- The right thigh's bone in a walking robot: it joins hip to knee and carries both drives.
- Datum: hip centre; x outward, y forward, z up.
- Hip drive: axis along x at z = 0, Ø81 body, flange face at x = −12.5, eight M4 on Ø89. A motor can bolts on behind with four M3 on Ø89.
- Knee drive: the same interface at z = −140, flange face at x = 24.5.
- Knee bearing: 20 × 42 × 12 at z = −420, inner face at x = 12. Its inner ring must be reachable from outside during pressing.
- Inner knee cheek: its post meets x = 12 at y −9 to 11, z −375 to −343, with two M6 screws, and is pushed upward.
- Covers: M3 screws at y −28 and 52, z −204, and at y 0, z −326. Kneecap: x 30, z −389 and −408, from the front.
- Load: the knee's drive rod pulls up to 8.2 kN at x = −21.
- 60 a year.

The rod pulls well to one side of the bone, and that bending governs. I mill the frame from one block of 7075, mainly from its two flat sides, so no joint lies between the drives and the knee.

Two 11 mm plates hold the drives at their different depths, with a bridge of full depth between them. Below the knee drive the frame becomes a bar 35 mm deep and about 60 mm wide. A pocket 29 mm deep lightens it and leaves a 6 mm floor and side walls. There the pull gives 8.2 kN × 46 mm = 377 N m, or about 90 MPa.

A thin ring could not pass that moment from the drive to the bar, so a collar thickens it to 22.5 mm.

A ledge 4 mm proud sits right above the cheek's post. It takes the upward thrust, which the two M6 screws would otherwise hold by friction.

The knee bearing sits in a hub of 31 mm radius. The bore behind it is Ø38, so a sleeve can back the inner ring.

CAD program (CadQuery, mm):

```python
"""Thigh frame right."""

import math
import cadquery as cq

THIGH = 420
KNEE_DRIVE = 140
PITCH = {3: 0.5, 4: 0.7, 6: 1}  # ISO metric coarse
FREE_HOLE = {3: 3.4}
HEAD_HOLE = {3: 6.2}
SLIP, TIGHT, LEAD = 0.04, 0.02, 0.4  # play on a pilot, interference of a press fit, lead-in chamfer


class Hub(tuple):
    """A circle that an outline wraps: u, v, radius."""


def profile(*corners):
    """A sketch from corners in counter-clockwise order: (u, v), (u, v, fillet radius) or a Hub."""
    wraps, lines, edges = [c[2] if isinstance(c, Hub) else 0 for c in corners], [], []
    for k, a in enumerate(corners):
        n = (k + 1) % len(corners)
        b, ra, rb = corners[n], wraps[k], wraps[n]
        run = cq.Vector(b[0] - a[0], b[1] - a[1])
        t = math.atan2(run.y, run.x) - math.acos((ra - rb) / run.Length)
        out = cq.Vector(math.cos(t), math.sin(t))
        lines.append([cq.Vector(*a[:2]) + out * ra, cq.Vector(*b[:2]) + out * rb])
    ways = [(b - a).normalized() for a, b in lines]
    for k, c in enumerate(corners):
        if len(c) > 2 and not wraps[k]:
            back = c[2] * math.tan(ways[k - 1].getAngle(ways[k]) / 2)
            lines[k - 1][1] = lines[k - 1][1] - ways[k - 1] * back
            lines[k][0] = lines[k][0] + ways[k] * back
    for k, c in enumerate(corners):
        if len(c) > 2:
            edges.append(cq.Edge.makeTangentArc(lines[k - 1][1], ways[k - 1], lines[k][0]))
        if (lines[k][1] - lines[k][0]).Length > 1e-6:
            edges.append(cq.Edge.makeLine(*lines[k]))
    return cq.Sketch().face(cq.Wire.assembleEdges(edges))


def disc(u, v, r):
    return cq.Sketch().push([(u, v)]).circle(r).reset()


def panel(u0, u1, v0, v1, r=0):
    return profile(*((u, v, r) if r else (u, v) for u, v in ((u0, v0), (u1, v0), (u1, v1), (u0, v1))))


def slab(a, b, sketch):
    """The sketch drawn out along x from a to b. Its u, v are y, z."""
    return cq.Workplane("YZ", origin=(a, 0, 0)).placeSketch(sketch).extrude(b - a)


def blended(r, a, b, first, second):
    """A slab of both sketches as one, with its inside corners rounded."""
    whole = slab(a, b, first).union(slab(a, b, second))
    outline = whole.faces("<X").val().outerWire().offset2D(r)[0].offset2D(-r)[0]
    return cq.Workplane(obj=cq.Solid.extrudeLinear(outline, [], cq.Vector(b - a, 0, 0)))


def circle_of(count, across, start=0.5):
    """Spots on a bolt circle; start is in pitches from the x axis."""
    return [(across / 2 * math.cos(t), across / 2 * math.sin(t)) for t in (2 * math.pi * (k + start) / count for k in range(count))]


def holes(plane, origin, spots, *steps):
    """Stepped holes that go along the plane's normal: each step is a diameter and the depth that it reaches."""
    tool = cq.Workplane(plane, origin=origin)
    for d, depth in steps:
        tool = tool.pushPoints(spots).circle(d / 2).extrude(depth)
    return tool


def bore(x, z, *steps):
    """A stepped bore along +x with a lead-in chamfer."""
    r = steps[0][0] / 2
    lead = cq.Solid.makeCone(r + LEAD, r, LEAD, cq.Vector(x, 0, z), cq.Vector(1, 0, 0))
    return holes("YZ", (x, 0, z), [(0, 0)], *steps).union(cq.Workplane(obj=lead))


def tapped(plane, origin, spots, m, reach):
    """Blind threads for screws that reach so deep, with room for the tap's lead."""
    deep = reach + 2 * PITCH[m]
    return holes(plane, origin, spots, (m, deep), (m - PITCH[m], deep + 2 * PITCH[m]))


# the hip and knee modules
MODULE_D = 97  # over the gear ring
MODULE_BODY = 81  # over the motor, which is the pilot
MODULE_MOUNT = 24.5 + 6
MODULE_CIRCLE = (MODULE_D + MODULE_BODY) / 2

BEARING = (20, 42, 12)  # 6004
RING = 11
HIP_PLATE_X = -43 + MODULE_MOUNT
KNEE_OUT_X = -6
THIGH_PLATE_X = KNEE_OUT_X + MODULE_MOUNT
THIGH_BAR = (12, 47)
KNEE_POST, KNEE_LEDGE = (-9, 11, 45 - THIGH, 77 - THIGH), (4, 6)  # the cheek's post in y and z; how far the ledge over it stands out, and its height
THIGH_EARS, THIGH_FOOT = [(-28, -204), (52, -204)], (0, -326)  # where the shells are screwed on

r, back = MODULE_D / 2, THIGH_PLATE_X + RING
bar = profile((-20, -192, 6), (-20, -225, 20), (-10, -290, 60), (-10, -345, 20), (-22, -385, 20), Hub((0, -THIGH, 31)), (31, -370, 20), (50, -345, 20), (50, -290, 60), (40, -225, 20), (40, -192, 6))
plate = profile((31, -70), (-31, -70), (-31, -98, 12), Hub((0, -KNEE_DRIVE, r)), (-35, -182, 12), (-35, -212, 7), (-10, -226), (34, -226), (59, -213, 7), (59, -196, 7), (42, -180, 12), Hub((0, -KNEE_DRIVE, r)), (31, -98, 12))

hip_ring = slab(HIP_PLATE_X, HIP_PLATE_X + RING, profile((31, -80), (31, -42, 12), Hub((0, 0, r)), (-31, -42, 12), (-31, -80)))
bridge = (
    slab(HIP_PLATE_X, back, panel(-31, 31, -104, -35))
    .cut(slab(HIP_PLATE_X, back, disc(0, 0, r + 1.5)))
    .cut(slab(HIP_PLATE_X, back, disc(0, -KNEE_DRIVE, r + 1.5)))
)
frame = (
    hip_ring.union(bridge)
    .union(blended(7, THIGH_PLATE_X, back, plate, bar))
    .union(slab(*THIGH_BAR, bar))
    # a collar round the knee motor leads the rod's moment into the bar
    .union(blended(7, back, THIGH_BAR[1], disc(0, -KNEE_DRIVE, r), panel(-20, 40, -205, -KNEE_DRIVE)))
    # takes the cheek's thrust off its screws
    .union(slab(THIGH_BAR[0] - KNEE_LEDGE[0], THIGH_BAR[0], panel(*KNEE_POST[:2], KNEE_POST[3], KNEE_POST[3] + KNEE_LEDGE[1])))
    # a flat, so that the jaws hold enough of its length
    .cut(slab(*THIGH_BAR, panel(-31, 31, -THIGH - 32, -THIGH - 26)))
    .cut(slab(THIGH_BAR[0] + 6, THIGH_BAR[1], profile((-12, -214, 7), (-3, -315, 7), (42, -315, 7), (33, -214, 7))))
    .cut(slab(HIP_PLATE_X, back, panel(-20, 20, -79, -61, 7)))
)

# module seats
frame = (
    frame.cut(bore(HIP_PLATE_X, 0, (MODULE_BODY + SLIP, RING)))
    .cut(holes("YZ", (HIP_PLATE_X, 0, 0), circle_of(8, MODULE_CIRCLE), (4, RING)))
    .cut(bore(THIGH_PLATE_X, -KNEE_DRIVE, (MODULE_BODY + SLIP, THIGH_BAR[1] - THIGH_PLATE_X)))
    .cut(tapped("YZ", (THIGH_PLATE_X, 0, -KNEE_DRIVE), circle_of(8, MODULE_CIRCLE), 4, 9.5))
    .cut(holes("YZ", (HIP_PLATE_X, 0, 0), circle_of(4, MODULE_CIRCLE, 0), (HEAD_HOLE[3], 3.5), (FREE_HOLE[3], RING)))
)

# knee bearing and the screws of cheek and shells
frame = (
    frame.cut(bore(THIGH_BAR[0], -THIGH, (BEARING[1] - TIGHT / 2, BEARING[2]), (BEARING[1] - 4, THIGH_BAR[1] - THIGH_BAR[0])))
    .cut(tapped("YZ", (THIGH_BAR[0], 0, 0), [(0, 68 - THIGH), (0, 54 - THIGH)], 6, 12))
    .cut(holes("YZ", (THIGH_PLATE_X, 0, 0), THIGH_EARS, (3, RING)))
    .cut(tapped("ZY", (THIGH_BAR[1], *THIGH_FOOT), [(0, 0)], 3, 5))
    .cut(tapped("YZ", (THIGH_BAR[0], *THIGH_FOOT), [(0, 0)], 3, 5))
    .cut(tapped("XZ", (0, 31, 0), [(30, 12 - THIGH), (30, 31 - THIGH)], 3, 5))
)

result = frame
```
